Cross-frame in the middle of a drone's centre section. It ties body and wing roots together and carries the battery socket.

- Datum: x from the midline, z from the chord plane.
- The skins' inner faces lie at about z = 56 and -59 on the midline, and at 19 and -13 at the wing roots.
- Longerons at x = ±43.5 and ribs at ±130, all 3 mm thick, cross it and are halved at z = 2. They come up from below.
- Root ribs at x = ±219.7, outer faces at ±221.2, have slots 8.15 mm high at z = 2.
- A deck behind it, 3 mm thick with its underside at z = 26, has 16 mm tabs at x = ±20.
- Battery socket: body 26 × 13 mm at z = -33, M3 threads at x = ±18. It is plugged by hand.
- Leads pass through above and below the deck.
- A hatch between x = ±42 reaches 3 mm in from the belly's outer surface.
- Wing bending runs in separate tubes. 150 a year.

This plate joins many flat pieces at right angles, so it should locate them itself. I laser-cut it from 3 mm plywood and varnish it. Slots 3.15 mm wide, open below, take the longerons and ribs. An 8 mm tab at each end passes through the root rib and finishes flush with its outer face.

The outline follows both skins for bonding. Over the hatch the lower edge is cut back to 4.5 mm from the outer surface, which leaves 1.5 mm above the hatch.

A 70 × 38 mm opening in the middle and a 40 × 12 mm one above the deck pass the leads. The socket's opening has 0.2 mm of play all round, and 6.3 mm of wood remains between it and the large opening. Two 3.4 mm holes take its screws.

Since the wing's bending goes elsewhere, the outer parts have lightening windows with a rim along the skins. It is 7 mm at the windows' ends. Their edges are straight and the skins curve, so below the inner pair it thins to 5.6 mm.

CAD program (build123d, mm):

```python
"""Main bulkhead, drawn flat: y here is the height z from the chord plane, and z points aft from the middle of the plywood."""

import math
from bisect import bisect
from build123d import *

HALF_SPAN = 800
NOSE_Y, TAIL_Y = 403, -343
JOINT_X, JOINT_GAP = 222, 1.6
ROOT_X = JOINT_X - JOINT_GAP / 2
LEAD_Y, LEAD_SWEEP = 154, 31.5  # leading edge at the joint
TRAIL_Y, TRAIL_SWEEP = -232, 22.4
WEDGE = 0.1  # slope of the flat rear part of the upper surface
CROWN = 0.68  # share of the chord that is curved
UNDER = 0.7  # depth of the lower surface against the upper one
TIP_X, TIP_RAKE, TIP_END = 694, 126, 801  # the leading edge curves back from TIP_X, by TIP_RAKE at TIP_END
TIP_ROUND = 48  # the section closes over this last stretch of span
CUSP_X, CUSP_SLOPE, CUSP_EASE = 165, 1.8, 90  # the trailing edge runs back into the tail
BODY_HALF, WIDEST_Y = 76, 200
BODY = [
    (TAIL_Y, 30.5, 1.37, 1.17, 20, 0.30),
    (-320, 35, 1.30, 1.0, 21, 0.34),
    (-270, 39.5, 1.24, 0.75, 24, 0.45),
    (-150, 46, 1.15, 0.5, 38, 0.84),
    (-50, 56, 1.00, 0.2, 52, 1.05),
    (50, 67, 0.87, 0.0, 59, 1.10),
    (WIDEST_Y, BODY_HALF, 0.77, 0.0, 62, 1.08),
    (275, 73.5, 0.74, 0.0, 62, 0.99),
    (320, 67, 0.71, 0.0, 58, 0.92),
    (362, 48.5, 0.71, 0.0, 52, 0.90),
    (385, 29.5, 0.73, 0.0, 49, 0.90),
    (NOSE_Y, 0, 0.75, 0.0, 46, 0.90),
]
WALL = 0.7
EDGE = WALL + 0.01  # height of each skin at the trailing edge
SEAM = 0.05  # half of the glue line between two skins
BOND = 0.15  # thickened epoxy between a skin and its frame
PLY, SLOT = 3, 3.15
TAB = 16
LAP_Z = 2  # where crossing webs are halved
BAY_HALF = 42
LONGERON_X = BAY_HALF + PLY / 2
MID_RIB_X = 130
MAIN_WALL_Y = -43
POWER_DECK_Z = 26
POWER_TAB_X = 20
INLET_Z = -33
INLET_HOLES = 36
INLET_BODY = (26, 13)


def tan(degrees):
    return math.tan(math.radians(degrees))


def curve(xs, ys):
    """The natural cubic spline through a column of sizes, as a function."""
    steps = [b - a for a, b in zip(xs, xs[1:])]
    rates = [(b - a) / h for a, b, h in zip(ys, ys[1:], steps)]
    bend = [0.0] * len(xs)
    for _ in range(40):
        for i in range(1, len(xs) - 1):
            bend[i] = (6 * (rates[i] - rates[i - 1]) - steps[i - 1] * bend[i - 1] - steps[i] * bend[i + 1]) / (2 * (steps[i - 1] + steps[i]))

    def value(x):
        i = min(max(bisect(xs, x) - 1, 0), len(steps) - 1)
        t = (x - xs[i]) / steps[i]
        return ys[i] + t * (ys[i + 1] - ys[i]) - t * (1 - t) * ((2 - t) * bend[i] + (1 + t) * bend[i + 1]) * steps[i] ** 2 / 6

    return value


body_y, body_half, *body_columns = zip(*BODY)
half_squared = curve(body_y, [w * w for w in body_half])
aspect, fullness, blend, belly = (curve(body_y, column) for column in body_columns)


def lead(x):
    out = max(abs(x) - TIP_X, 0) / (TIP_END - TIP_X)
    return LEAD_Y - (abs(x) - JOINT_X) * tan(LEAD_SWEEP) - TIP_RAKE * (1 - math.sqrt(max(1 - out * out, 0)))


def trail(x):
    cusp = CUSP_SLOPE * (math.hypot(max(CUSP_X - abs(x), 0), CUSP_EASE) - CUSP_EASE)
    return TRAIL_Y - (abs(x) - JOINT_X) * tan(TRAIL_SWEEP) - cusp


def crown(x, y):
    """0 at the wing's leading edge, 1 where its flat rear part begins."""
    return 1 - max(1 - (lead(x) - y) / (CROWN * (lead(x) - trail(x))), 0) ** 3


def height_squared(x, y):
    """Wing and body, blended into one surface. Negative ahead of the outline."""
    closing = max(1 - (max(abs(x) - HALF_SPAN + TIP_ROUND, 0) / TIP_ROUND) ** 3, 0)
    wing = (WEDGE * max(y - trail(x), 0) * closing) ** 2 * crown(x, y)
    if abs(x) > CUSP_X:
        return wing
    body = aspect(y) ** 2 * (half_squared(y) - x * x) * (1 + max(fullness(y), 0) * (x / 40) ** 2)
    size = blend(y) ** 2
    return max(wing, body) + max(1 - abs(wing - body) / size, 0) ** 3 * size / 6


def height(x, y, side):
    """Distance of the outer surface from the chord plane: side 1 above, -1 below."""
    share = 1 if side > 0 else UNDER + (belly(max(y, TAIL_Y)) - UNDER) * math.exp(-((x / BODY_HALF) ** 4))
    return SEAM + share * math.sqrt(max(height_squared(x, y), 0)) + EDGE * max(crown(x, y), 0)


def normal(x, y, side):
    step = math.copysign(1e-5, x)
    z = height(x, y, side)
    return Vector((height(x - step, y, side) - z) / step, (height(x, y - abs(step), side) - z) / abs(step), side).normalized()


def inner(x, y, side, depth=WALL + BOND):
    """The z of the surface that lies a depth under the outer one. By default: of what is bonded inside a skin."""
    n = normal(x, y, side)
    downhill = math.atan2(n.Y, n.X)
    lean = math.degrees(math.acos(abs(n.Z)))
    ball = [(depth * math.sin(math.radians(a)), depth * math.cos(math.radians(a))) for a in ([lean] if lean < 20 else range(20, 91, 5))]
    return side * min(height(x + r * math.cos(downhill), y + r * math.sin(downhill), side) - h for r, h in ball)


CUT = Mode.SUBTRACT


def wall_at(y):
    return Plane.XZ.offset(-y).location


INLET_EARS = [(INLET_HOLES / 2, 0), (-INLET_HOLES / 2, 0)]


def discs(d, points, plane=Plane.XY):
    """A sketch of equal circles, for bosses and holes."""
    with BuildSketch(plane) as sketch:
        with Locations(*points):
            Circle(d / 2)
    return sketch.sketch


def oblongs(width, length, radius=0, points=((0, 0),), plane=Plane.XY):
    with BuildSketch(plane) as sketch:
        with Locations(*points):
            RectangleRounded(width, length, radius) if radius else Rectangle(width, length)
    return sketch.sketch


def outline(points, radius=0, plane=Plane.XY):
    """A polygon; a third number in a corner is that corner's own radius."""
    flat = [p[:2] for p in points]
    turn = sum(a[0] * b[1] - a[1] * b[0] for a, b in zip(flat, flat[1:] + flat[:1]))
    with BuildSketch(plane) as sketch:
        Polygon(*(flat if turn > 0 else flat[::-1]), align=None)
        for x, y, *own in points:
            if r := own[0] if own else radius:
                fillet(sketch.vertices().sort_by_distance((x, y, 0))[0], r)
    return sketch.sketch


def evenly(first, last, count):
    return [first + (last - first) * k / count for k in range(count + 1)]


def web(place, places):
    """The outline of an upright plate between the skins."""
    def edge(side):
        faces = [[(place * Pos(s, 0, t)).position for t in (PLY / 2, -PLY / 2)] for s in places]
        return [(s, side * min(side * inner(p.X, p.Y, side) for p in pair)) for s, pair in zip(places, faces)]

    top, bottom = edge(1), edge(-1)
    with BuildSketch() as sketch:
        with BuildLine():
            Spline(*top)
            Line(top[-1], bottom[-1])
            Spline(*bottom)
            Line(bottom[0], top[0])
        make_face()
    return sketch.sketch


def windows(place, spans, rim=5):
    """Lightening holes that leave a rim along both skins."""
    def corner(s, side):
        point = (place * Pos(s, 0, 0)).position
        return s, inner(point.X, point.Y, side) - side * rim

    with BuildSketch() as sketch:
        for a, b in spans:
            low = min(corner(s, 1)[1] - corner(s, -1)[1] for s in (a, b))
            add(outline([corner(a, -1), corner(b, -1), corner(b, 1), corner(a, 1)], min(round(0.4 * low), 6)))
    return sketch.sketch


def laps(places, side, width=SLOT):
    """Halving slots, open toward that side."""
    return oblongs(width, 100, 0, [(s, LAP_Z + side * 50) for s in places])


def plate(shape, *holes):
    with BuildPart() as piece:
        with BuildSketch():
            add(shape)
            for hole in holes:
                add(hole, mode=CUT)
        extrude(amount=PLY / 2, both=True)
    return piece.part


def deck_slots():
    return oblongs(TAB + 0.15, SLOT, 0, [(s * POWER_TAB_X, POWER_DECK_Z + PLY / 2) for s in (1, -1)])


place, half = wall_at(MAIN_WALL_Y), evenly(0, 96, 16) + evenly(108, ROOT_X - PLY, 6)

result = plate(
    [web(place, [-x for x in half[:0:-1]] + half), oblongs(2 * ROOT_X, TAB / 2, 0, [(0, LAP_Z)])],
    laps((LONGERON_X, -LONGERON_X, MID_RIB_X, -MID_RIB_X), -1),
    oblongs(70, 38, 6, [(0, -1)]),
    oblongs(INLET_BODY[0] + 0.4, INLET_BODY[1] + 0.4, 0, [(0, INLET_Z)]),
    discs(3.4, [(x, INLET_Z) for x, _ in INLET_EARS]),
    oblongs(40, 12, 5, [(0, 41)]),
    outline([(x, inner(x, MAIN_WALL_Y, -1, 4.5)) for x in evenly(-BAY_HALF, BAY_HALF, 6)] + [(BAY_HALF, -80), (-BAY_HALF, -80)]),  # room for the hatch
    deck_slots(),
    windows(place, [(72, 120), (-120, -72), (140, 205), (-205, -140)], 7),
)
```
